- Joins an exoskeleton's footplate to its ankle fork, and gives a spring plunger a face that levels the foot.
- Datum: ankle axis; x along it, y backward, z up.
- Pin: 10 mm, pressed into this part; it turns in the fork's bushes.
- Fork: 23.2 mm between cheeks, with a 1 mm bush flange on each side. The cheeks reach x = ±19.
- The cheeks' toes land at 15° each way on a plane at z = −13, between 7 and 21 mm from the axis.
- Two M8 set screws in the fork press on that plane at y = ±27.
- Plunger: a flat shoe, 30 mm long in y and 21 mm wide, pressed down at z = 9 with 333 N, rising to about 484 N. It must give about 4 Nm of centring.
- Footplate: top at z = −21, with four 5.5 mm holes at x = ±13, y = ±25, screwed from below.
- Design load: ankle locked, 150 Nm, 5.6 kN under one set screw.
- Wet floors and grit; make 200 a year.

The hard-worked places are the plunger's face and the pin's eye. I mill the bracket from C45, harden the top face by induction and then ream the eye. Aluminium would be lighter, but could not give the sliding shoe a hardened track. Bare C45 rusts on wet floors, so I blacken and oil the bracket before the pin goes in, and the shoe runs in MoS2 grease. Blackening alone keeps out little water: oil and grease must be renewed in service.

The upright is 21 mm wide and just fits between the bush flanges. Its flat top is 30 mm long with R3 corners, so the foot tips about a line 12 mm from the pin: 333 N × 0.012 m = 4 Nm. The rounded corners slide under the shoe instead of scraping it.

The base is 38 × 64 × 8 mm. Its width takes the fork's toes and its length the set screws. R6.5 fillets join base and upright, and end before the screw threads.

With the ankle locked, two M5 screws resist the moment about the base's far edge: 150,000 / (2 × 57) = 1.3 kN each. The pin then pushes upward, and the 4 mm of steel above it sees at most 5,600 / (2 × 4 × 21) = 33 MPa in shear.

The part in build123d (millimetres):

```python
"""Foot bracket."""

from collections import namedtuple
from math import radians, tan
from build123d import *

ANKLE_HEIGHT = 32
LEAD_IN = 0.5
PIN_PRESS = 0.02  # pin holes are reamed under size
ANKLE_PIN_D = 10
CAM_W = 21
CAM_HALF = 15
CAM_TOP = 9
CAM_R = 3
SOLE_T = 3
FOOTPLATE_T = 8
BRACKET_T = 8
BRACKET_W = 38
BRACKET_LENGTH = 64
ROOT_R = 6.5
PLATE_TOP = SOLE_T + FOOTPLATE_T - ANKLE_HEIGHT
PITCH = {3: 0.5, 4: 0.7, 5: 0.8, 6: 1, 8: 1.25}
DRILL_POINT = 140
UP = (0, 0, 1)
DOWN = (0, 0, -1)
PLUS_X = (1, 0, 0)
Holes = namedtuple("Holes", "kind d at depth up blind step sink", defaults=(UP, False, None, 0))


def grid_of(x, y, z, about=(0, 0)):
    return [(about[0] + i * x, about[1] + j * y, z) for i in (-1, 1) for j in (-1, 1)]


BRACKET_SCREWS = grid_of(13, 25, PLATE_TOP)
FOOT_BRACKET_HOLES = [Holes("ream", ANKLE_PIN_D - PIN_PRESS, [(CAM_W / 2, 0, 0)], CAM_W, PLUS_X), Holes("tap", 5, BRACKET_SCREWS, BRACKET_T, DOWN)]


def pilot_of(h):
    """Diameter and full depth of the drilled hole under a tapped, reamed or plain one."""
    if h.kind == "tap":
        return h.d - PITCH[h.d], h.depth + 2 * PITCH[h.d]
    return (round(h.d - 0.2, 1), h.depth + 0.8) if h.kind == "ream" else (h.d, h.depth)


def half_section(points):
    with BuildSketch(Plane.XZ) as section:
        with BuildLine():
            Polyline(*points, close=True)
        make_face()
    return section.sketch


def cut_holes(holes):
    for h in holes:
        r, (step_d, top) = h.d / 2, h.step or (0, 0)
        mouth = h.sink / 2 or r + {"bore": LEAD_IN, "ream": 0.3}.get(h.kind, 0)
        points = [(0, 0), *([(step_d / 2, 0), (step_d / 2, -top)] if h.step else []), (mouth, -top), *([(r, r - mouth - top)] if mouth > r else []), (r, -h.depth)]
        if h.blind and h.kind != "bore":
            d, depth = pilot_of(h)
            points += [(d / 2, -h.depth), (d / 2, -depth)] * (h.kind != "drill") + [(0, -depth - d / 2 / tan(radians(DRILL_POINT / 2)))]
        else:
            points += [(0, -h.depth)]
        tool = Solid.revolve(half_section(points).face(), 360, Axis.Z)
        with Locations(*[Plane(p, z_dir=h.up) for p in h.at]):
            add(tool, mode=Mode.SUBTRACT)


with BuildPart() as bracket:
    root = PLATE_TOP + BRACKET_T
    with BuildSketch(Plane.YZ) as upright:
        with Locations((0, root)):
            Rectangle(2 * CAM_HALF, CAM_TOP - root, align=(Align.CENTER, Align.MIN))
            Rectangle(2 * (CAM_HALF + ROOT_R + 1), BRACKET_T, align=(Align.CENTER, Align.MAX))
        fillet(upright.vertices().group_by(Axis.Y)[-1], CAM_R)
        fillet([v for v in upright.vertices() if abs(v.Y - root) < 0.01 and abs(v.X) < CAM_HALF + 1], ROOT_R)
    extrude(amount=CAM_W / 2, both=True)
    with BuildSketch(Plane.XY.offset(PLATE_TOP)):
        RectangleRounded(BRACKET_W, BRACKET_LENGTH, 7)
    extrude(amount=BRACKET_T)
    cut_holes(FOOT_BRACKET_HOLES)

result = bracket.part
```
